This piece carries a rotor drive on the end of a drone's arm. Datum: rotor axis meets tube axis; x outward, z up.

- Arm: 50 mm carbon tube, 2 mm wall, ending at x −97; it may be drilled. A half-clamp below it has M4 screws at x −113 and −135, y ±32.
- Above, on one level: motor, four M5 at ±22, ±22; speed controller, 80 × 35 mm round x −107, M3 at x −112, y ±13; its cover, M3 at x −74 and −141, y ±22. All their leads run inside.
- Below: a cap meets it at z 0, M3 at x ±14, y ±35.
- Outer end: a lamp at x 47, M3 at y ±14, z 9, with wires at the centre.

The rotor lifts 340 N with 16.5 N m of torque. It must stand upright and at its exact radius. Hosed daily; 8,000 a year.

So many seats, bosses and wire openings in one piece, 8,000 times a year, call for die casting. I take A380 with 3 mm walls, painted.

The shape is a shell, open below, so that leads lie inside and the cap closes it. Its top is at z = 29, which leaves 1 mm between roof and tube. Two 5 mm ribs, cut to the tube's radius, do the carrying. A 4.5 mm peg at one rib stands in a hole of the tube, and so sets angle and radius at once.

Two windows in the roof, 28 mm wide, let the leads down. The one beside the tube's end is the weak section: 340 N × 93 mm = 32 N m gives about 28 MPa, well below the alloy's yield of about 160 MPa. The clamp's M4 screws get 11 mm of thread in bosses outside the walls.

The part in build123d (millimetres):

```python
"""Motor base."""

import functools
import math
from build123d import *

TUBE_D = 50
TUBE_WALL = 2
TUBE_SHORT = 97
DRAFT = 1.5
TAP_DRILL = {3: 2.5, 4: 3.3, 5: 4.2, 6: 5}
PITCH = {3: 0.5, 4: 0.7, 5: 0.8, 6: 1}
CLEAR = {3: 3.4, 4: 4.5, 5: 5.5, 6: 6.6}
BASE_R = 45
BASE_TOP = 29
BASE_WALL = 3
BASE_NOSE = 47
NECK_HALF = 29
NECK_END = -150
SADDLES = (-101, -124)
LAMP_WAY = 16
KEY_X, KEY_D = SADDLES[1], 4.5  # a peg on the saddle stands in a hole of the tube: it sets the rotor upright and at its radius
CLAMP_SCREWS = [(x, y) for x in (-113, -135) for y in (-32, 32)]
CAP_SCREWS = [(x, y) for x in (-14, 14) for y in (-35, 35)]
MOTOR_SCREWS = [(x, y) for x in (-22, 22) for y in (-22, 22)]
ESC_COVER_SCREWS = [(x, y) for x in (-74, -141) for y in (-22, 22)]
ESC_SCREWS = [(-112, -13), (-112, 13)]
LENS_SCREWS = [(-14, 9), (14, 9)]
X, Y, Z = Vector(1, 0, 0), Vector(0, 1, 0), Vector(0, 0, 1)
CUT = Mode.SUBTRACT


def sin(angle):
    return math.sin(math.radians(angle))


def cos(angle):
    return math.cos(math.radians(angle))


def tan(angle):
    return math.tan(math.radians(angle))


LENS_SEAT = Plane((BASE_NOSE, 0, 0), Y, (cos(DRAFT), 0, sin(DRAFT)))


def peg(at, along, d, length, draft=0, mode=Mode.ADD):
    """A round boss or hole from at, narrowing by its draft."""
    seat, tip = Plane(Vector(at), z_dir=Vector(along)), d / 2 - length * tan(draft)
    add(Solid.make_cone(d / 2, tip, length, seat) if draft else Solid.make_cylinder(d / 2, length, seat), mode=mode)


def outline(points, r=0, plane=Plane.XY):
    with BuildSketch(plane) as sketch:
        area = sum(a[0] * b[1] - a[1] * b[0] for a, b in zip(points, [*points[1:], points[0]]))
        Polygon(*(points if area > 0 else points[::-1]), align=None)
        if r:
            fillet(sketch.vertices(), r)
    return sketch.sketch


def pad(plane, x0, x1, y0, y1, height, r=0, draft=0, mode=Mode.ADD):
    """A rectangular pad or pocket on a plane, with round corners, narrowing by its draft."""
    extrude(outline([(x0, y0), (x1, y0), (x1, y1), (x0, y1)], r, plane), height, taper=draft, mode=mode)


def level(z):
    return Plane.XY.offset(z)


def turned(points, mode=Mode.ADD, at=Plane.XY):
    """A profile of (radius, z) revolved about the plane's z."""
    revolve(outline(points, plane=Plane(at.origin, at.x_dir, -at.y_dir)), Axis(at.origin, at.z_dir), mode=mode)


def hole(at, along, d, depth, **more):
    return dict(at=Vector(at), along=Vector(along).normalized(), d=d, depth=depth, **more)


def tapped(at, along, size, thread, depth=None):
    return hole(at, along, TAP_DRILL[size], depth or thread + 3 * PITCH[size] + 1.5, tap=size, tap_depth=thread)


def drill(holes):
    """Drilled holes with their points; threads are plain at the major diameter."""
    for h in holes:
        r, point, start = h.get("ream", h["d"]) / 2, 0.3 * h["d"], -1
        major = [(h["tap"] / 2, start), (h["tap"] / 2, h["tap_depth"]), (r, h["tap_depth"])] if "tap" in h else [(r, start)]
        turned([(0, start), *major, (r, h["depth"] - point), (0, h["depth"])], CUT, Plane(h["at"], z_dir=h["along"]))


BASE_HOLES = [*[tapped((x, y, 0), Z, 4, 13, 16) for x, y in CLAMP_SCREWS], *[tapped((x, y, 0), Z, 3, 9) for x, y in CAP_SCREWS],
              *[tapped(LENS_SEAT.from_local_coords(p), -LENS_SEAT.z_dir, 3, 8, 10) for p in LENS_SCREWS]]


@functools.cache
def motor_base_body(inset=0):
    with BuildPart() as body:
        with BuildSketch() as plan:
            Circle(BASE_R - inset)
            add(outline([(NECK_END + inset, inset - NECK_HALF), (BASE_NOSE - inset, inset - NECK_HALF), (BASE_NOSE - inset, NECK_HALF - inset), (NECK_END + inset, NECK_HALF - inset)], 5 - inset))
        extrude(amount=BASE_TOP - inset, taper=DRAFT)
    return body.part


moulded = False

ceiling = BASE_TOP - BASE_WALL
with BuildPart() as base:
    add(motor_base_body())
    for x, y in CLAMP_SCREWS:
        peg((x, y, 0), Z, 10, 11, 2)
    for spot in CAP_SCREWS:  # small bosses stand out of the wall, just above the seam
        peg(Vector(spot).normalized() * (BASE_R - 2), Z, 9, 8, 3)
    add(motor_base_body(BASE_WALL), mode=CUT)
    for x in SADDLES:
        pad(level(ceiling + 1), x - 2.5, x + 2.5, -27.5, 27.5, -ceiling - 1, 0, DRAFT)
    for x, y in CAP_SCREWS:
        spoke, r = Plane((0, 0, 0), (x, y, 0), Z), math.hypot(x, y)
        pad(spoke, r - 3, BASE_R - 1.8, -3, 3, ceiling + 1, 1, -1)
    for y, z in LENS_SCREWS:
        pad(level(z - 3.5), BASE_NOSE - 6.5, BASE_NOSE - 2, y - 3, y + 3, ceiling + 4.5 - z, 0.8, -1)
    peg((-TUBE_SHORT, 0, 0), -X, TUBE_D, 60, mode=CUT)  # saddle for the 50 mm tube
    peg((KEY_X, 0, ceiling), -Z, KEY_D, ceiling - TUBE_D / 2 + TUBE_WALL, 2)
    peg((BASE_NOSE + 1, 0, 0), -X, LAMP_WAY, 8, mode=CUT)  # lamp wires
    for x0, x1 in ((-93, -66), (-38, -20)):  # windows for the controller's and the motor's leads
        pad(level(ceiling - 1), x0, x1, -14, 14, 5, 4, 3, CUT)
    for spots, size in ((MOTOR_SCREWS, 5), (ESC_COVER_SCREWS + ESC_SCREWS, 3)):
        for x, y in spots:
            peg((x, y, ceiling), Z, CLEAR[size] + 0.2, BASE_WALL + 1, 2, CUT)
    if moulded:
        for x, y in CLAMP_SCREWS:
            peg((x, y, 0), Z, 2.9, 8, 1.5, CUT)
    else:
        drill(BASE_HOLES)

result = base.part
```
